- Job: brace a rowing machine's floor spine to its weight tower, and carry a foot pedal's bearings on the underside.
- Datum: centre of the strut's foot on the spine's flat top, 101.6 mm wide.
- The upper end meets a vertical steel face 538 mm ahead. That face is 101.6 mm high, its edges rounded to 4.5 mm, with its centre 706 mm up.
- Positions along the strut from the datum:
  - Pedal bearings: four M14 bolts in 22.2 mm sleeves, square through the strut at 435.5 and 556.5 mm, 25 mm either side of the middle.
  - A 22.2 mm stop pin crosses from side to side at 607 mm.
  - Upper face: a buffer's M8 stud screws in at 779 mm, and the end of another M8 stud dips in at 100 mm.
- The pedal loads it with up to 3.6 kN, midway between the bearing bolts.
- Dry indoor use; 100 needed yearly.

Two flat faces and a bending load call for a straight closed section, so this is sawn mild steel tube, 101.6 × 50.8 × 3.175 mm, laid flat. The wide face leaves room for both rows of bearing bolts.

At 53° the axis is 894 mm long. One end is cut level for the spine and the other upright. The upright cut is 50.8 / cos 53° = 84 mm high, against the face's 101.6 mm. But the axis meets it 714 mm up, 8 mm above its centre, so the strut's top edge ends less than 1 mm below the top of the face, past the flat and over the rounded edge. That leaves no ledge for a fillet, so the top seam is a groove weld, which fills the gap of up to 2 mm at the rounding.

The holes are drilled in a jig: 22.5 mm for the sleeves and the pin, 11 mm to clear the lower stud, and an M8 thread in the wall for the upper buffer. That thread has only about 2.5 turns, enough for a buffer that is pressed on.

Treated as a simple beam, it sees 795 Nm. Across a pair of bolt holes the section modulus is about 9,500 mm³, so the stress stays below 85 MPa. It is welded in, then powder coated.

The part in OpenSCAD (millimetres):

```openscad
// Strut, laid along x from the datum at its foot; its upper face is toward +z.

$fn = 96;
eps = 0.1;

// frame tube
WIDE = 101.6;
THIN = 50.8;
WALL = 3.175;
CORNER = 4.5;

SIDES = [-1, 1];
STRUT_X = 951;
STRUT_SLOPE = 53;
BRACKET_X = 1489;
M10_HOLE = 11;
SPACER_HOLE = 22.5;
PEDAL_BUFFER_HIGH = 15;
PEDAL_BUFFER_THREAD = 8;
BUFFER_AT = 100;
STOP_PIN_AT = 607;
BLOCK_H = 42.9;
BLOCK_BOLTS = 121;
PEDAL_AT = 496;
PEDAL_SLOPE = 29;
PEDAL_BLOCK_Y = 25;
CRANK = 235;
ROLLER_D = 45;

SPREAD = STRUT_SLOPE - PEDAL_SLOPE;
ROLLER_AT = (CRANK * cos(SPREAD) - BLOCK_H - THIN - PEDAL_BUFFER_HIGH - ROLLER_D / 2) / sin(SPREAD);  // the roller rests on its buffer
ROLLER_REST = PEDAL_AT + ROLLER_AT * cos(SPREAD) + CRANK * sin(SPREAD);  // along the strut

PEDAL_BOLTS = [for (t = SIDES, s = SIDES) [PEDAL_AT + s * BLOCK_BOLTS / 2, t * PEDAL_BLOCK_Y]];

length = (BRACKET_X - STRUT_X) / cos(STRUT_SLOPE);
start = STRUT_SLOPE - 90;
end = STRUT_SLOPE;

module bar(wide, high, corner) {
    offset(r = corner)
        square([wide - 2 * corner, high - 2 * corner], center = true);
}

module tube() {
    translate([-THIN, 0, 0])
        rotate([90, 0, 90])
            linear_extrude(length + 2 * THIN)
                difference() {
                    bar(WIDE, THIN, CORNER);
                    bar(WIDE - 2 * WALL, THIN - 2 * WALL, CORNER - WALL);
                }
}

// mitred ends, seen from the side
module mitres() {
    rotate([90, 0, 0])
        linear_extrude(2 * WIDE, center = true)
            polygon([
                [-THIN * tan(start), -THIN],
                [length - THIN * tan(end), -THIN],
                [length + THIN * tan(end), THIN],
                [THIN * tan(start), THIN]
            ]);
}

// hole down from the top
module hole(at, d, depth) {
    translate([at[0], at[1], THIN / 2 - depth])
        cylinder(d = d, h = depth + eps);
}

difference() {
    intersection() {
        tube();
        mitres();
    }

    // holes down from the top
    for (p = PEDAL_BOLTS)
        hole(p, SPACER_HOLE, THIN + eps);
    hole([BUFFER_AT, 0], M10_HOLE, 10);
    hole([ROLLER_REST, 0], PEDAL_BUFFER_THREAD, 6);

    // stop pin hole, across
    translate([STOP_PIN_AT, 0, 0])
        rotate([90, 0, 0])
            cylinder(d = SPACER_HOLE, h = WIDE + 2 * eps, center = true);
}
```
